Three of these hold a 3.25 kg benchtop centrifuge to a smooth bench, each at a 6.6 mm hole in its 2 mm steel base, 72 mm from the machine's axis, with the base's underside 39.5 mm above the bench when first set down. From the hole's axis there are 45 mm to the edge of the body, and 10 mm are free above the sheet. Each carries 11 N of weight, and when opposite tubes differ by 2 g at 4,000 rpm, the rotor's 22 N pull, 158 mm above the bench, puts up to 22 N of net lift and 7 N of side force on one of them, 67 times a second; they meet water and 70% ethanol at room temperature, and 60,000 a year are needed.

Weight alone can't hold a foot that is lifted with 22 N, so this one is a suction cup. It seals 63 mm across and needs 22 / (π × 31.5²) = 0.007 N/mm², or 7 kPa below the air outside. Its lip thins to 1 mm at the edge, to follow the bench.

Natural rubber is compression moulded round an M6 x 20 bolt and a nut. The nut lies flush with the top, so the base is clamped on steel; clamped on rubber, the joint would slacken as the rubber creeps. The bolt stands 11 mm out, enough for the 2 mm sheet and a 6 mm flange nut.

The bolt's head is buried, with 3.8 mm of rubber between it and the nut. Lift therefore presses on rubber and doesn't hang on the bond alone: 22 N on the head's 58 mm² shoulder is 0.4 MPa. The 24 mm neck leaves 6 mm round the head.

CAD program (CadQuery, mm):

```python
"""Foot."""

import math

import cadquery as cq

CUP_R = 32.5
CUP_H = 10
NECK_R = 12
FOOT_H = 39.5
FOOT_BOLT, FOOT_STUD, FOOT_HOLLOW = 20, 11, 21
FOOT_BOLT_AT = FOOT_H + FOOT_STUD - FOOT_BOLT


def foot_insert():
    nut = hexagon(10, FOOT_H - 5.2, FOOT_H)
    return make_foot_bolt().union(nut)


def hexagon(flats, start, end):
    return (
        cq.Workplane("XY", origin=(0, 0, start))
        .polygon(6, flats / math.cos(math.pi / 6))
        .extrude(end - start)
    )


def make_foot_bolt():
    shank = cq.Workplane("XY", origin=(0, 0, FOOT_BOLT_AT)).circle(6 / 2).extrude(FOOT_BOLT)
    return hexagon(10, FOOT_BOLT_AT - 4, FOOT_BOLT_AT).union(shank)


outline = (
    cq.Workplane("XY")
    .moveTo(CUP_R - 1, 0)
    .lineTo(CUP_R, 0)
    .lineTo(CUP_R, 1)
    .radiusArc((NECK_R, CUP_H), -60)
    .lineTo(NECK_R - 0.3, FOOT_H)
    .lineTo(0, FOOT_H)
    .lineTo(0, FOOT_HOLLOW)
    .lineTo(5, FOOT_HOLLOW)
    .lineTo(5.5, 5.5)
    .radiusArc((CUP_R - 1, 0), 80)
    .close()
)
section = (
    cq.Sketch()
    .face(outline.val())
    .vertices(cq.selectors.NearestToPointSelector((NECK_R, CUP_H, 0)))
    .fillet(2)
    .reset()
)

foot = (
    cq.Workplane("XZ")
    .placeSketch(section)
    .revolve(360, (0, 0, 0), (0, 1, 0))
    .cut(foot_insert())
)

result = foot
```
